Each of two underwater thrusters on a small boat hangs from the transom by one of these, so 300 are needed a year. The datum is the middle of four M5 bolts, 54 mm apart across and 36 mm up and down, that come through the transom from inside; the thruster's mounting face looks up at 85 mm below it, with four M3 threads on a 19 mm square centred 58 mm aft of the transom, and its shaft runs 136 mm below the datum. A 2 mm aluminium plate, which keeps air out of the thruster, is clamped between that face and this part, whose sole so lies 83 mm below the datum. Thrust is 50 N ahead or astern, in silty or brackish water and full sun.

Thrust acts 136 mm below the bolts, so they carry 50 × 0.136 = 6.8 N m, or 94 N on each of two bolts 36 mm from the other pair. Glass-filled nylon takes that without corroding, and 300 a year pays for a simple mould.

A hollow block, 84 × 64 × 30 mm with 3 mm walls, spreads the load on the transom. Four ribbed bosses hold M5 inserts, so the bolts need no nuts outside. A channel-shaped foot, 38 mm wide, runs down and aft to the top of the air plate. The thrust, 53 mm below it, puts 2.65 N m into the foot's floor; even without its side flanges the floor would see only about 31 MPa at the forward screw holes.

The mould parts at the transom face, and the walls have 0.7 to 1.5 degrees of draft. One slide forms the flat sole and its four holes.

CAD program (CadQuery, mm):

```python
"""Thruster bracket. The origin is the middle of the four bolts, on the transom's face; y runs up and z aft."""

import math
import cadquery as cq

SIDES = (-1, 1)  # port, starboard
clearance = {3: 3.4, 4: 4.5, 5: 5.5, 6: 6.6, 8: 8.5, 12: 12.5, 16: 16.5, 20: 20.5, 22: 22.5}
insert_d = {3: 4, 4: 5, 5: 6}  # pilot holes from the inserts' table; the knurl is 0.4 larger and is melted into the wall
bracket_size = (84, 64, 30)
bracket_pitch = (54, 36)
bracket_insert = 10
thruster_drop, thruster_aft, foot_t, foot_half, foot_draft, bracket_wall = 136, 42, 4.4, 19, 0.7, 3
air_plate_t = 2
pad_r = 51
pad_pitch = 19
pad_z = 16


def tan(degrees):
    return math.tan(math.radians(degrees))


def grid(pitch):
    return [(s * pitch[0] / 2, v * pitch[1] / 2) for s in SIDES for v in SIDES]


def rounded_rect(wide, high, r):
    return cq.Sketch().rect(wide, high).vertices().fillet(r)


sole, toe = pad_r + air_plate_t - thruster_drop, thruster_aft + pad_z + pad_pitch / 2 + 7


def foot_top(z):
    """The thickness of the bracket's foot, z aft of the transom."""
    return foot_t - (z - bracket_size[2]) * tan(foot_draft)


def bracket_body():
    """The moulding's outside: a block, and under water a channel-shaped foot that the thruster hangs from."""
    wide, high, deep = bracket_size
    side = (
        cq.Workplane("YZ")
        .polyline([(sole, 0), (-20, 0), (-20 - deep * tan(1), deep), (sole + foot_top(toe) + 2, toe), (sole, toe)])
        .close()
        .extrude(foot_half, both=True)
    )
    channel = (
        cq.Workplane("XY", origin=(0, sole + foot_t - sole / 2, deep))
        .placeSketch(rounded_rect(2 * foot_half - 8.6, -sole, 1.5))
        .extrude(toe, taper=-foot_draft)
    )
    foot = (
        cq.Workplane("XY", origin=(0, sole, 0))
        .rect(2 * foot_half, -2 * sole)
        .extrude(toe, taper=1)
        .intersect(side)
        .cut(channel)
    )
    return (
        cq.Workplane("XY")
        .placeSketch(rounded_rect(wide, high, 12))
        .extrude(deep, taper=1.5)
        .faces(">Z")
        .edges()
        .fillet(5)
        .union(foot)
    )


def bracket_room():
    """What the core takes out: all but four bosses for the inserts, and their ribs"""
    floor = bracket_size[2] - bracket_wall
    channel_high = -sole - 22
    channel = (
        cq.Workplane("XY", origin=(0, sole + 3.8 + channel_high / 2, 0))
        .placeSketch(rounded_rect(2 * (foot_half - bracket_wall), channel_high, 1.5))
        .extrude(floor, taper=1)
    )
    bosses = cq.Workplane("XY").pushPoints(grid(bracket_pitch)).circle(5.2).extrude(floor, taper=-foot_draft)
    room = (
        cq.Workplane("XY")
        .placeSketch(rounded_rect(bracket_size[0] - 2 * bracket_wall, bracket_size[1] - 2 * bracket_wall, 12 - bracket_wall))
        .extrude(floor, taper=1.5)
        .faces(">Z")
        .edges()
        .fillet(2)
        .union(channel)
        .cut(bosses)
    )
    for size, pitch in (((10, 1.6), (bracket_pitch[0] + 16, bracket_pitch[1])), ((1.6, 10), (bracket_pitch[0], bracket_pitch[1] + 16))):
        room = room.cut(cq.Workplane("XY").pushPoints(grid(pitch)).rect(*size).extrude(floor, taper=-foot_draft))
    core_pin = cq.Solid.makeCone(2.8, 2.5, floor)
    return room.union(cq.Workplane("XY").pushPoints(grid(bracket_pitch)).eachpoint(lambda loc: core_pin.moved(loc), True))


foot_holes = (
    cq.Workplane("XZ", origin=(0, sole, thruster_aft + pad_z))
    .pushPoints(grid((pad_pitch, pad_pitch)))
    .circle(clearance[3] / 2)
    .extrude(-foot_t)
)
insert_holes = (
    cq.Workplane("XY")
    .pushPoints(grid(bracket_pitch))
    .circle(insert_d[5] / 2)
    .extrude(bracket_insert + 1)
)

bracket = bracket_body().cut(bracket_room()).cut(foot_holes).cut(insert_holes)

result = bracket
```
